This is the fixed member of a hand toggle that pushes a plunger with 1,000 N. Datum: the lever's pivot axis, 29 mm above a flat steel support.

The pivot is a 6 mm pin through an 8 mm thick lever head. A 16 mm plunger slides 16 mm forward at the pivot's height. Its full round always covers the stretch from 72 to 125 mm ahead of the pivot; a sheet cover stands 120 mm ahead.

The lever's 25 mm crank ends in a 9 mm radius and must stop 4.6° below the line to the plunger. When open, a heel of 9 mm radius, centred 13 mm behind and 2 mm below the pivot, must rest too. Links 4 mm thick run beside the crank, 16.5 mm across in all.

M5 screws enter the support 22 mm to each side, 6 and 34 mm ahead of the pivot. It works in a dry box. Make 2,000 a year.

Pivot, plunger guide and both stops must keep their places relative to each other, so they are one sand casting in ductile iron with 2° draft, painted. Only the sole, the ears and their slot, the landing, the bores and the screw seats are machined.

The guide is a 16 mm bore, 39 mm long, from 77.5 to 116.5 mm ahead of the pivot. That lies within the stretch where the plunger is always round, and stops short of the cover.

Two ears hold the pivot pin, with an 8.5 mm slot between them for the lever head. Each is 6.75 mm thick, so the pin bears with 1,000/(2 × 6.75 × 6) = 12 MPa.

The milled bed lies 11 mm below the pivot. A 9 mm crank end lands on it with its centre 2 mm low, which is asin(2/25) = 4.6°. The heel rests on the same level. The landing is milled right across, so that the links clear it.

A 58 × 50 mm foot spreads the screws, whose heads sit on spot faces.

The part in OpenSCAD (millimetres):

```openscad
// Toggle body.

$fn = 96;
eps = 0.01;

SIDES = [-1, 1]; // signs of the screws' places about the middle of the foot
CLEAR = [[3, 3.4], [4, 4.5], [5, 5.5], [6, 6.6]]; // clearance holes by thread
BASE_T = 6;
FOOT_H = 20;
DECK = FOOT_H + BASE_T;
BOX_H = 153;
AXIS_Z = 85;
RISER_W = 50;
RISER_H = 30;
RISER_Y = 130;
RISER_TOP = DECK + RISER_H;
PIVOT_Y = 150;
AXIS_H = AXIS_Z - RISER_TOP;
BOLT_D = 5;
BOLTS = [for (s = SIDES, t = SIDES) [s * 22, t * 14]];
PAD_W = 58;
PAD_H = 9;
PAD_R = 6;
ROOT_R = 2;
SPOT_D = 10;
SPOT_H = 7;
DRAFT = 2;
BED_W = 26;
BED_DROP = 11;
BED_BACK = 20;
BARREL_FROM = -116;
BARREL_L = 38;
EAR_R = 10;
EARS_W = 22;
LANDING_FROM = -36;
LANDING_TO = -16;
CHEEK_CUT = 10;
BED_STOCK = 1.5;
HEAD_T = 8;
SIDE_PLAY = 0.5;
PIN_D = 6;
PLUNGER_D = 16;

function unit(v) = v / norm(v);

// Points of the arc of radius r in the corner p between a and b.
function arc(a, p, b, r) =
    let (
        u = unit(a - p),
        v = unit(b - p),
        half = acos(u * v) / 2,
        c = p + unit(u + v) * r / sin(half),
        start = p + u * r / tan(half) - c,
        from = atan2(start.y, start.x),
        sweep = sign(cross(v, u)) * (180 - 2 * half),
        n = ceil($fn * abs(sweep) / 360)
    )
    [for (i = [0:n]) c + r * [cos(from + sweep * i / n), sin(from + sweep * i / n)]];

// An outline from corners [x, y, radius].
function rounded(corners) =
    let (n = len(corners), points = [for (c = corners) [c.x, c.y]])
    [for (i = [0:n - 1])
        each corners[i][2] > 0
            ? arc(points[(i + n - 1) % n], points[i], points[(i + 1) % n], corners[i][2])
            : [points[i]]];

function symmetric(half) =
    concat(half, [for (i = [len(half) - 1:-1:0]) [-half[i].x, half[i].y, half[i][2]]]);

// Extrudes an XZ outline both ways along y.
module along_y(corners)
    rotate([90, 0, 0])
        linear_extrude(2 * BOX_H, center = true)
            polygon(rounded(corners));

// Origin under the pivot; the barrel lies toward -y.
module toggle_casting() {
    lean = tan(DRAFT);
    half = BED_W / 2;
    bed = AXIS_H - BED_DROP + BED_STOCK;
    barrel_to = BARREL_FROM + BARREL_L;
    top = AXIS_H + half + 1;
    pad_top = PAD_H + 2 * ROOT_R;
    function wide(z) = half + (AXIS_H - z) * lean;

    profile = rounded([
        [BARREL_FROM - top * lean, 0, 0],
        [BED_BACK + bed * lean, 0, 0],
        [BED_BACK, bed, 2],
        [EAR_R + 1, bed, 3],
        [EAR_R, AXIS_H + EAR_R, EAR_R],
        [-EAR_R, AXIS_H + EAR_R, EAR_R],
        [-EAR_R - 1, bed, 3],
        [barrel_to + (top - bed) * lean, bed, 3],
        [barrel_to, top, 0],
        [BARREL_FROM, top, 0]
    ]);

    intersection() {
        rotate([90, 0, 90])
            linear_extrude(2 * BED_W, center = true)
                polygon(profile);
        along_y(symmetric([
            [wide(-eps), -eps, 0],
            [wide(AXIS_H + half), AXIS_H + half, half - 0.5]
        ]));
    }

    // pad, with fillets at the roots of the body's sides
    intersection() {
        translate([0, RISER_Y - PIVOT_Y, 0])
            hull()
                for (s = SIDES, t = SIDES)
                    translate([s * (PAD_W / 2 - PAD_R), t * (RISER_W / 2 - PAD_R), 0])
                        cylinder(h = pad_top, r1 = PAD_R, r2 = PAD_R - pad_top * lean);
        along_y(symmetric([
            [PAD_W, -eps, 0],
            [PAD_W, PAD_H, 0],
            [wide(PAD_H), PAD_H, ROOT_R],
            [wide(PAD_H + ROOT_R), PAD_H + ROOT_R, 0]
        ]));
    }
}

// A cut down to the bed, w wide and l long about [x, y].
module bed_cut(x, y, w, l)
    translate([x - w / 2, y - l / 2, AXIS_H - BED_DROP])
        cube([w, l, BED_W]);

difference() {
    toggle_casting();

    bed_cut(0, 0, HEAD_T + SIDE_PLAY, -2 * LANDING_FROM);
    for (s = SIDES)
        bed_cut(s * (EARS_W + CHEEK_CUT) / 2, 0, CHEEK_CUT, -2 * LANDING_FROM);
    // the crank lands here, and the links clear it
    bed_cut(0, (LANDING_FROM + LANDING_TO) / 2, EARS_W + 2 * eps, LANDING_TO - LANDING_FROM);

    // pin
    translate([0, 0, AXIS_H])
        rotate([0, 90, 0])
            cylinder(h = 2 * BED_W, d = PIN_D, center = true);

    // plunger
    translate([0, BARREL_FROM, AXIS_H])
        rotate([90, 0, 0])
            cylinder(h = 2 * (BARREL_L + 5), d = PLUNGER_D, center = true);

    // spots
    translate([0, RISER_Y - PIVOT_Y, SPOT_H])
        for (p = BOLTS)
            translate(p) {
                cylinder(h = 2 * PAD_H, d = lookup(BOLT_D, CLEAR), center = true);
                cylinder(h = PAD_H, d = SPOT_D);
            }
}
```
